Outer half of a toy robot's right shin. Positions are from the ankle axis (forward, up) and outward from the leg's middle plane.

It has to work with:
- Thigh at (21, 59.5): a 15.6 mm lug, 11.7 out, with a 7.35 mm bore that widens outward.
- Thigh rod at (10, 57): 4 mm thick, centred on the middle plane, on a 3 mm steel pin 12 mm long.
- Foot at the ankle: a 7.2 mm journal; ribs face the shin 12.55 out.
- Ankle lever, fixed to the foot, 0.1 to 2.7 out, leaning 75° from level. Its 6 mm nose is 32.5 from the ankle and must stop at 12° each way.
- Spring, 6.5 × 14 mm, 22 up the lever, pressing with 8 N at rest and 18 N at either stop.
- Inner half: screw sockets at the knee and (22.5, 11.5); 1.9 mm pin holes at (19, 26.4) and (-3.2, 32.3).
- Two 0.9 mm motor leads.

Loads: 55 N down the leg, 82 N on the rod's pin, 14 N on a stop. A shallow star marks the outside. 200,000 needed yearly.

Most of this shell's work is inside, so it is an ABS moulding with a 1.25 mm wall and every bearing, seat and stop standing on that wall, which thickens to a 3.5 mm disc at the knee. This disc and the roots of the stop posts (4.2 mm) and spring seats (1.5 mm) are thicker than the wall, so a glossy outside would show sinks. The gate is therefore at the disc's top rim, so that the disc packs; its mark is cut flush, as the thigh passes close by. The posts and seats are fed through the thinner wall and still sink a little, so the outside has a fine spark texture, which hides slight sinks. The shell's sides lean 2°, enough to draw from it. The leg's other shells are asked for the same texture, to match.

The knee journal is a 7.2 mm boss that also takes the knee's screw. At the ankle a 13.2 mm lug holds a 7.35 mm bore in a 10.4 mm sleeve, braced by three gussets because the leg's load passes there. The rod's pin sits in a boss that ends 2.15 mm out, which leaves the rod 0.15 mm.

Two 3.8 mm posts stop the lever's nose. Each ends in a 1.8 mm pin that enters the inner half, so both halves share the 14 N: 7 × 13 / 7.3 = 12 MPa at the root.

Two ribs 14 mm apart seat the spring and a third keeps it in line. A notched rib grips the leads. The star is sunk 0.35 mm, shallow enough to leave the wall sound.

The part in FreeCAD (millimetres):

```python
"""Right shin outer. x runs forward and y up, from the floor under the hip axis, so the ankle axis is at (-18, 32.5); z runs outward from the leg's middle plane."""

import math
import FreeCAD as App
import Part
from FreeCAD import Vector


def slope(degrees):
    return math.tan(math.radians(degrees))


def polar(centre, radius, degrees):
    return centre[0] + radius * math.cos(math.radians(degrees)), centre[1] + radius * math.sin(math.radians(degrees))


def moved(point, by):
    return point[0] + by[0], point[1] + by[1]


def oblong(x0, x1, y0, y1, r=0):
    return [(x0, y0, r), (x1, y0, r), (x1, y1, r), (x0, y1, r)]


THIN_WALL = 1.25
RIB = 1.2
DRAFT, FINE_DRAFT, PIN_DRAFT, SKIN_DRAFT, END_DRAFT = 1.0, 0.85, 0.6, 2.0, 1.5
PLAY = 0.15  # a side, between pieces that move
PILOT_D = 1.9
POST_D, BOSS_D = 4.4, 7.2  # round a pilot; the knee's journal
SPIGOT = 1
LEG_BORE_D, SLEEVE_D = 7.35, 10.4  # the closer eye of knee and ankle, and the sleeve round it
RIM_PIN_D = 1.8
RIM_PIN_L = 2.2
RIM_BOSS_D = 3.8
KNEE = (3, 92)
ANKLE = (-18, 32.5)
STRIDE = 12
ROD_HUB_D = 6
ROD_PIN_D = 3
KNEE_PIN_L = 12
KNEE_D, KNEE_FACE, KNEE_LUG, KNEE_LUG_D = 20, 15.4, 11.7, 15.6  # disc; half widths over the discs and over the thigh's lugs; those lugs
SHIN = [(29, -27.5, 11.4, 12.8), (35, -28.6, 11.9, 14.3), (39.5, -29.8, 12, 16.2), (45, -31.3, 12, 17.2), (53, -31.5, 12.3, 17.3), (63, -29.2, 13.4, 17.1), (72.5, -22.6, 15.5, 16.7), (81, -14.5, 18.2, 16), (87, -9.5, 20.2, 14.8), (94, -6.5, 20.4, 13.6)]
SHIN_FULL, SHIN_FLAT = (0.92, 0.84), 15.1
SHIN_TOP, SHIN_BEVEL = [(-30, 90), (10, 90.2), (24, 88.4), (24, 100), (-30, 100)], 1.8
SHIN_END = [(-40, 42), (-30, 38.5), (-25, 34.5), (-11, 32), (15, 32), (15, 20), (-40, 20)]
SHIN_SCREW = (4.5, 44)
KNEE_POCKET, KNEE_POCKET_W = [(-13.8, 79.5, 3), (-18.8, 88, 14), (-16.6, 102.3), (-4, 94), (-4, 80)], 7.6  # behind the knee, round the thigh rod's eye
STAR = [(-5.9, 71.6), (-8.3, 68.6), (-5.9, 61.2), (-6.8, 57), (-11.1, 59.7), (-15.2, 64.8), (-19.3, 66.9), (-22.2, 63.9), (-19.9, 59.7), (-12.6, 56.1), (-7.7, 50.7), (-8.3, 46.3), (-9.2, 43), (-6.6, 40.5), (-4.3, 43.2), (-4.4, 47.7),
        (-1.2, 50.4), (2, 48.6), (5.2, 46.3), (8.2, 48.9), (6.9, 52.2), (2, 53.1), (-1.8, 56.7), (-1.8, 61.6), (2, 62.4), (5.8, 60.9), (9.4, 63.2), (11, 67.7), (9.2, 70.2), (5.8, 67.1), (2.3, 65.3), (-1.2, 66.8), (-3.2, 70.4)]
STAR_DEPTH = 0.35
ANKLE_D = 20.6
ANKLE_LUG = 12.4
ANKLE_LUG_D, ANKLE_LUG_T = 13.2, 1.6  # the shin's lug, which carries the body's weight
ANKLE_GUSSETS, GUSSET_FACE = [(4, 11.9), (70, 11.9), (140, 18)], 3.6  # angle and reach of the ribs that brace the ankle's sleeve; their edge from the parting
WIRE_GRIP, WIRE_GRIP_GAP = (7.5, 68), 0.8  # two ribs pinch the motor's leads in the shin
THIGH_ROD_OFFSET = (-11, -2.5)
ROD_FOOT = moved(KNEE, THIGH_ROD_OFFSET)
ROD_T = 4
ANKLE_LEVER_ANGLE, ANKLE_LEVER_T, ANKLE_LEVER_Y = 75, 2.6, 0.1  # its lean, thickness, and near face from the leg's middle
SPRING_ARM = 22
SPRING_D = 6.5
SPRING_L = 14
SPRING_Y = ANKLE_LEVER_Y + ANKLE_LEVER_T / 2
ANKLE_STOP_R, ANKLE_NOSE_W = 32.5, 6  # the lever's nose meets a post of the shin at each end
ANKLE_STOPS = [polar(ANKLE, ANKLE_STOP_R, ANKLE_LEVER_ANGLE + way * (STRIDE + math.degrees(math.asin((ANKLE_NOSE_W + RIM_BOSS_D) / 2 / ANKLE_STOP_R)))) for way in (-1, 1)]


def outline(corners, inset, z):
    """A polygon of corners (x, y) or (x, y, radius), drawn in by inset, at the height z."""
    points, count = [Vector(c[0], c[1], z) for c in corners], len(corners)
    hand = math.copysign(1, sum(points[i - 1].cross(points[i]).z for i in range(count)))
    sides = [points[(i + 1) % count] - points[i] for i in range(count)]
    turns = [math.atan2(sides[i - 1].cross(sides[i]).z, sides[i - 1].dot(sides[i])) for i in range(count)]
    needs = [(c[2] if len(c) > 2 else 0) * abs(math.tan(t / 2)) for c, t in zip(corners, turns)]
    fits = [min(1, 0.97 * sides[i].Length / (needs[i] + needs[(i + 1) % count] + 1e-9)) for i in range(count)]
    bends = []
    for i in range(count):
        a, b, half = Vector(sides[i - 1]).normalize(), Vector(sides[i]).normalize(), abs(turns[i]) / 2
        tip = points[i] + Vector(-(a + b).y, (a + b).x, 0) * (hand * inset / (1 + a.dot(b)))
        if not needs[i]:
            bends.append([tip])
            continue
        r = max(corners[i][2] * min(fits[i - 1], fits[i]) - inset * hand * math.copysign(1, turns[i]), 0.1)
        bends.append([tip - a * (r * math.tan(half)), tip + (b - a).normalize() * (r / math.cos(half) - r), tip + b * (r * math.tan(half))])
    edges = []
    for bend, following in zip(bends, bends[1:] + bends[:1]):
        if len(bend) > 1:
            edges.append(Part.Arc(*bend).toShape())
        edges.append(Part.LineSegment(bend[-1], following[0]).toShape())
    return Part.Wire(edges)


def prism(corners, z0, z1, inset=0.0, draft=DRAFT):
    """The outline from z0 up to z1. It narrows upward by draft, or widens if that is negative."""
    return Part.makeLoft([outline(corners, inset, z0), outline(corners, inset + (z1 - z0) * slope(draft), z1)], True, True)


def peg(at, d, z0, z1, draft=DRAFT):
    """A round prism, d across at z0."""
    return Part.makeCone(d / 2, d / 2 - (z1 - z0) * slope(draft), z1 - z0, Vector(at[0], at[1], z0))


def flowing(points, levels):
    """A loft of one smooth closed curve, drawn in by inset at each level (inset, z)."""
    ring = [Vector(x, y, 0) for x, y in points]
    hand = math.copysign(1, sum(ring[i - 1].cross(ring[i]).z for i in range(len(ring))))
    ways = [((ring[(i + 1) % len(ring)] - p).normalize() + (p - ring[i - 1]).normalize()).normalize() for i, p in enumerate(ring)]
    knots = [0.0]
    for a, b in zip(ring, ring[1:] + ring[:1]):
        knots.append(knots[-1] + (b - a).Length)
    wires = []
    for inset, z in levels:
        curve = Part.BSplineCurve()
        curve.interpolate(Points=[p + Vector(-w.y * hand * inset, w.x * hand * inset, z) for p, w in zip(ring, ways)], PeriodicFlag=True, Parameters=knots)
        wires.append(Part.Wire([curve.toShape()]))
    return Part.makeLoft(wires, True, True)


def turned(profile, at):
    """A solid of revolution about z from (radius, z) corners."""
    corners = [Vector(r, 0, z) for r, z in profile]
    face = Part.Face(Part.makePolygon(corners + corners[:1]))
    return face.revolve(Vector(0, 0, 0), Vector(0, 0, 1), 360).translated(Vector(at[0], at[1], 0))


def above(solid, z=0.0):
    return solid.common(Part.makeBox(200, 200, 100, Vector(-100, 0, z)))


def below(solid, z=0.0):
    return solid.common(Part.makeBox(200, 200, 100, Vector(-100, 0, z - 100)))


def smoothed(rows, count=600):
    """Many rows at even steps, on curves that pass through the given ones and never overshoot."""
    steps = [math.hypot(b[0] - a[0], max(abs(v - u) for u, v in zip(a[1:4], b[1:4]))) for a, b in zip(rows, rows[1:])]
    rates = [[(v - u) / h for u, v in zip(a, b)] for a, b, h in zip(rows, rows[1:], steps)]
    inner = [[(p * k + q * h) / (h + k) if p * q > 0 else 0 for p, q in zip(a, b)] for a, b, h, k in zip(rates, rates[1:], steps, steps[1:])]
    inner = [[math.copysign(min(abs(s), 3 * abs(p), 3 * abs(q)), s) for s, p, q in zip(*three)] for three in zip(inner, rates, rates[1:])]
    first, last = ([max(0.2, 2 - s / r) * r if r else 0 for r, s in zip(rates[i], inner[i])] for i in (0, -1))
    slopes, out = [first, *inner, last], []
    for i in range(count + 1):
        s, k = i * sum(steps) / count, 0
        while k < len(steps) - 1 and s > steps[k]:
            s, k = s - steps[k], k + 1
        t, h = s / steps[k], steps[k]
        out.append([(1 + 2 * t) * (1 - t) ** 2 * a + t * (1 - t) ** 2 * h * p + t * t * (3 - 2 * t) * b + t * t * (t - 1) * h * q for a, b, p, q in zip(rows[k], rows[k + 1], slopes[k], slopes[k + 1])])
    return out


def bezier(poles):
    curve = Part.BezierCurve()
    curve.setPoles(poles)
    return curve.toShape()


def hull(rows, wall=0.0, full=(0.8, 0.8), crown=0.5, stations=16):
    """Half of a sculpted body, lofted through rows (place along y, from, to, height over the parting) and drawn in by wall.
    full: how square each shoulder is (0.55 an ellipse, 1 nearly a box);
    crown: where the height peaks. All its sides and both ends lean in from the parting."""
    fine = smoothed(rows)
    start, end, sections = fine[0][0], fine[-1][0], []
    for k in range(stations):
        i = round(k * (len(fine) - 1) / (stations - 1))
        u, a0, a1, high = fine[i]
        if wall:
            u += wall * (1 - 2 * (u - start) / (end - start))
            near = [(r, math.sqrt(max(wall ** 2 - (r[0] - u) ** 2, 0))) for r in fine if abs(r[0] - u) <= wall + 1e-6]
            a0, a1, high = max(r[1] + w for r, w in near), min(r[2] - w for r, w in near), min(r[3] - w for r, w in near)
        p, q = fine[max(i - 5, 0)], fine[min(i + 5, len(fine) - 1)]
        tilt, peak = slope(END_DRAFT) * (1 - 2 * k / (stations - 1)), a0 + crown * (a1 - a0)
        quarters = []
        for a, f, column in ((a0, full[0], 1), (a1, full[1], 2)):
            lean = min(slope(SKIN_DRAFT) * f * high * min(math.hypot(1, (q[column] - p[column]) / (q[0] - p[0])), 3), 0.3 * abs(peak - a))
            inward = a + math.copysign(lean, peak - a)
            places = [(a, -0.3), (inward, f * high), (peak + f * (inward - peak), high), (peak, high)]
            quarters.append([Vector(x, u + tilt * z, z) for x, z in places])
        sections.append(Part.Wire([bezier(quarters[0]), bezier(quarters[1][::-1]), Part.LineSegment(quarters[1][0], quarters[0][0]).toShape()]))
    return above(Part.makeLoft(sections, True, False, False, 8))


def bosses(places, d, top, bottom=0.0):
    """Round bosses that hang from the wall toward the parting."""
    return [peg(at, d, bottom, top, -FINE_DRAFT) for at in places]


def pilots(places, end):
    """Tapered holes for thread-forming screws, which come in at the parting."""
    r = PILOT_D / 2
    return [turned([(0, 0), (r, 0), (r - end * slope(PIN_DRAFT), end), (0, end)], at) for at in places]


def spigots(places):
    r = POST_D / 2
    return [turned([(PILOT_D / 2, 0), (PILOT_D / 2, -SPIGOT), (r - 0.3, -SPIGOT), (r, 0.3 - SPIGOT), (r, 0)], at) for at in places]


def rim_pins(places):
    r = RIM_PIN_D / 2
    return [turned([(0, 0), (0, -RIM_PIN_L), (r - 0.3, -RIM_PIN_L), (r, 0.4 - RIM_PIN_L), (r, 0)], at) for at in places]


def seat_hole(at, d, mouth, end, chamfer):
    """The seat of a steel pin, with a lead-in at its mouth."""
    return turned([(0, mouth), (d / 2 + chamfer, mouth), (d / 2, mouth + chamfer), (d / 2, end), (0, end)], at)


def web(a, b, bottom, top, thick=RIB):
    """A rib from a to b."""
    across = math.degrees(math.atan2(b[1] - a[1], b[0] - a[0])) + 90
    return prism([polar(a, thick / 2, across), polar(b, thick / 2, across), polar(b, -thick / 2, across), polar(a, -thick / 2, across)], bottom, top, draft=-FINE_DRAFT)


def ringed_disc(at, d, face):
    """The barrel of a knee or ankle: a raised ring, a groove and a low dome."""
    r = d / 2
    return turned([(0, 0), (r + 0.3, 0), (r - 0.1, face - 1.1), (r - 0.9, face - 0.3), (r - 1.6, face - 0.3), (r - 1.7, face), (r - 4.2, face), (r - 4.5, face - 0.6), (r - 5.2, face - 0.6), (r - 5.7, face), (0, face + 0.3)], at)


def calf(wall):
    return below(hull(SHIN, wall, SHIN_FULL, stations=18), SHIN_FLAT - wall)


def shin_form(wall):
    lug = ANKLE_LUG - ANKLE_LUG_T if wall else ANKLE_LUG
    form = calf(wall)
    form = form.cut(peg(moved(KNEE, (0, -2.8)), KNEE_D + 2 * wall, SHIN_FLAT - 0.9 - wall, 18, -20))  # scoop under the knee disc
    form = form.cut(peg(ANKLE, ANKLE_D + 0.9 + 2 * wall, lug, 18, -DRAFT))  # room for the foot's barrel
    if wall:
        form = form.fuse(prism([*KNEE_POCKET[:2], (-16, 106), (0, 106), (0, 80)], 0, KNEE_POCKET_W - wall, wall)).removeSplitter()
        form = form.fuse([peg(KNEE, KNEE_LUG_D + 0.8, 0, KNEE_LUG + PLAY), prism([(-7.9, 90.6), (15, 90.6), (15, 106), (-11.4, 106), (-7.9, 96)], 0, KNEE_LUG + PLAY)]).removeSplitter()  # the thigh swings here
        form = form.fuse(peg(ANKLE, 16.4, 0, lug)).removeSplitter()
        form = form.cut([*bosses([KNEE], BOSS_D, 16), *bosses([ROD_FOOT], ROD_HUB_D - 0.3, 16, ROD_T / 2 + PLAY), *bosses(ANKLE_STOPS, RIM_BOSS_D, 16)])
        form = form.fuse(seat_hole(ROD_FOOT, ROD_PIN_D + 0.02, ROD_T / 2 + PLAY, KNEE_PIN_L / 2 + 0.2, 0.3))
    else:
        form = form.cut([prism(SHIN_TOP, -1, 18, draft=-FINE_DRAFT), prism(SHIN_END, -1, 18, draft=-FINE_DRAFT)])
        form = form.cut(prism(SHIN_TOP, SHIN_FLAT - 5, SHIN_FLAT + 1, draft=-math.degrees(math.atan2(SHIN_BEVEL, 4))))  # bevel of the top rim
        form = form.fuse([prism(KNEE_POCKET, 0, KNEE_POCKET_W), ringed_disc(KNEE, KNEE_D, KNEE_FACE), peg(ANKLE, ANKLE_LUG_D, 0, lug)]).removeSplitter()
        form = form.fuse(prism([ANKLE, polar(ANKLE, ANKLE_LUG_D / 2 - 0.1, -50), polar(ANKLE, ANKLE_D / 2, 0), polar(ANKLE, ANKLE_LUG_D / 2, 30)], 0, lug)).removeSplitter()  # blends the lug into the shin's end
        form = form.cut(peg(ANKLE, LEG_BORE_D, -0.1, 13, -FINE_DRAFT))
    return form.removeSplitter()


def on_lever(along, across):
    """A place on the ankle lever: along it from the ankle, and across it toward the toes."""
    return polar(polar(ANKLE, along, ANKLE_LEVER_ANGLE), across, ANKLE_LEVER_ANGLE - 90)


def shin_fittings(lever, spring):
    """The sleeve round the ankle's journal with its gussets, the notched rib that grips the leads, and the spring's two seats and its bed.
    lever, spring: how far these two reach from the parting into this half."""
    (x, z), end, face = WIRE_GRIP, (SPRING_L + RIB) / 2, max(lever + PLAY, 0)
    grip = web((x - 3, z), (x + 3, z), 0, 16).cut(prism(oblong(x - 1.3, x + 1.3, z - 2, z + 2), -1, WIRE_GRIP_GAP / 2))
    seats = [web(on_lever(SPRING_ARM - SPRING_D / 2 - 0.5, way * end), on_lever(SPRING_ARM + SPRING_D / 2 - 0.5, way * end), face, 16) for way in (-1, 1)]
    gussets = [web(polar(ANKLE, SLEEVE_D / 2 - 0.5, angle), polar(ANKLE, reach, angle), GUSSET_FACE, 16, 1) for angle, reach in ANKLE_GUSSETS]
    return [*bosses([ANKLE], SLEEVE_D, ANKLE_LUG, face), *gussets, grip, *seats, web(on_lever(SPRING_ARM, -end), on_lever(SPRING_ARM, end), spring + 0.3, 16, 1)]


def make_right_shin_outer():
    skin = shin_form(0)
    skin = skin.cut(flowing(STAR, [(0.1, 9), (-0.05, 16)]).cut(calf(STAR_DEPTH)))
    core = shin_form(THIN_WALL)
    core = core.fuse(prism(oblong(-34, -20, 30, 39.5, 2), 0, ANKLE_LEVER_Y + ANKLE_LEVER_T + 0.4)).removeSplitter()  # the ankle lever reaches back to the heel
    core = core.cut([*bosses([SHIN_SCREW], POST_D, 16), *shin_fittings(ANKLE_LEVER_Y + ANKLE_LEVER_T, SPRING_Y + SPRING_D / 2)])
    core = core.fuse(pilots([KNEE, SHIN_SCREW], 12.5)).removeSplitter()
    return skin.cut(core).fuse([*spigots([KNEE, SHIN_SCREW]), *rim_pins(ANKLE_STOPS)]).removeSplitter()


result = make_right_shin_outer()  # gated at the top rim of the knee's disc; fine spark texture outside
Part.show(result)
```
